A conveyor frame has three rails on two cross tubes, and each rail must come off for repair. We need the joint piece between them, the same at all six places.

Datum: the crossing point on top of the cross tube, x along that tube. At the rear, a rail 60 wide crosses a tube 60 wide. At the front, a square column of 60 x 60 stands on a tube 80 wide. Both tubes have 8 mm walls and are over 1.2 m long, so nobody can reach inside at the middle rail. The space between the rail's underside and the rear tube is 8 mm.

The worst place is the rear middle one: 7.6 kN downward from the rail, and about 3 kN along the rail that reverses as the frame is lifted. The middle of the load stands behind the rear tube, so at the front middle place it pulls the column up with 1.7 kN. 180 a year.

At the rear the load presses straight through from rail to tube, so a flat plate is enough; it only has to give the rail a bolted base. I use 8 mm S235, laser-cut, which fills the space given.

The plate is welded under the rail or column and measures 120 x 68. Across the tube it is 8 mm wider than the 60 mm column, so there is a 4 mm ledge on both sides for the weld. Along the tube it sticks out 30 mm on either side for the bolts.

Those are two M8 bolts, 92 mm apart, in 9 mm holes. Their heads then stand about 8 mm clear of the rail's side, past the weld and with room for a socket. They screw into threads in the 8 mm tube wall, since a nut inside could not be held. Under the worst load they take only the 3 kN along the rail, mostly by friction. At the front middle place they also hold the column down, with 0.85 kN each. At 16 mm from the column's side this bends the plate with 13.6 Nm, which is 19 MPa in a section of 68 x 8 and little for S235.

The part in CadQuery (millimetres):

```python
"""Rail foot."""

import cadquery as cq

CLEAR = {4: 4.5, 5: 5.5, 6: 6.6, 8: 9, 10: 11, 12: 13.5, 16: 17.5, 20: 22}
RAIL_FOOT = (120, 60, 8)
RAIL_BOLTS = (-46, 46)

long, wide, thick = RAIL_FOOT
foot = (
    cq.Workplane("XY")
    .rect(long, wide + 8)
    .extrude(thick)
    .edges("|Z")
    .fillet(5)
    .faces(">Z")
    .workplane(origin=(0, 0, thick))
    .pushPoints([(x, 0) for x in RAIL_BOLTS])
    .hole(CLEAR[8])
)

result = foot
```
